A turning camera head sits on top of a robot's hollow mast. This piece joins the two; 120 are needed a year.

Positions are from the mast's axis, x towards the robot's tail.
- The mast is a 110 × 100 mm aluminium extrusion, the longer side along x. Its end has four M8 threads, 22 mm deep, at (±48, 0) and (0, ±43).
- The head's base is a flat disc 130 mm across, with four M6 threads, 10 mm deep, at (±15, ±56). It must seat flat, and come off while the mast stays put.
- A socket on the base's underside, 27 mm square with 3.5 mm corners, and its 21 mm plug hang down into the mast.
- Someone may push the head with 150 N, up to 350 mm above the joint.
- Outdoors, at hand height, in plain view.

The head's threads lie 56 mm out in y, but the mast ends at 50. So a plain plate wider than the mast does the job: its screws pass up into the head just outside the mast's wall, and the head comes off from below.

The plate is 150 × 140 × 8 mm with 5 mm corners, so the whole 130 mm base rests on it. The push gives 150 × 0.35 = 52 N m. From the side, that is about 235 N on each of two M6 screws 112 mm from the opposite pair. From the front or back the pairs stand only 30 mm apart, and the base tips over its rim, 80 mm from the far pair: about 330 N a screw if that pair takes it all, still little for an M6. A push from the side lifts the plate 13 mm outside the M8 screw that holds it down: 470 N × 13 mm = 6.1 N m, or about 14 MPa in a 40 mm width of the plate. 6061-T6 yields at 240 or more, so it hardly bends.

Thickness comes from the M8 heads. They must be countersunk flush under the base, which takes 4.5 mm and leaves 3.5 mm of straight hole. A 40 mm centre hole clears the socket, 35 mm across its rounded corners. Laser-cut 6061 plate, tumbled for the hands that touch it, then powder-coated.

CAD program (build123d, mm):

```python
"""Mast flange."""

import math
from build123d import *

MAST_SECTION = (110, 100)
FLANGE_SIZE = (150, 140)
FLANGE_R = 5
FLANGE_T = 8
CLEAR = {3: 3.4, 4: 4.5, 5: 5.5, 6: 6.6, 8: 9}
DOWN = (Align.CENTER, Align.CENTER, Align.MAX)


def rad(degrees):
    return math.radians(degrees)


def polar(r, degrees):
    return r * math.cos(rad(degrees)), r * math.sin(rad(degrees))


def hole(d, depth, lead=0):
    """A hole down from each current place, with a lead-in chamfer or countersink."""
    Cylinder(d / 2, depth, align=DOWN, mode=Mode.SUBTRACT)
    if lead:
        Cone(d / 2, d / 2 + lead, lead, align=DOWN, mode=Mode.SUBTRACT)


def countersunk(d, depth):
    """For an ISO 10642 screw."""
    hole(CLEAR[d], depth, (2.24 * d - CLEAR[d]) / 2)


MAST_SCREWS = [(side * (MAST_SECTION[0] / 2 - 7), 0) for side in (-1, 1)] + [(0, side * (MAST_SECTION[1] / 2 - 7)) for side in (-1, 1)]
HEAD_BOLTS = [polar(58, a) for a in (-105, -75, 75, 105)]

with BuildPart() as flange:
    with BuildSketch():
        RectangleRounded(*FLANGE_SIZE, FLANGE_R)
    extrude(amount=-FLANGE_T)
    hole(40, FLANGE_T)
    with Locations(*HEAD_BOLTS):
        hole(CLEAR[6], FLANGE_T)
    with Locations(*MAST_SCREWS):
        countersunk(8, FLANGE_T)

result = flange.part
```
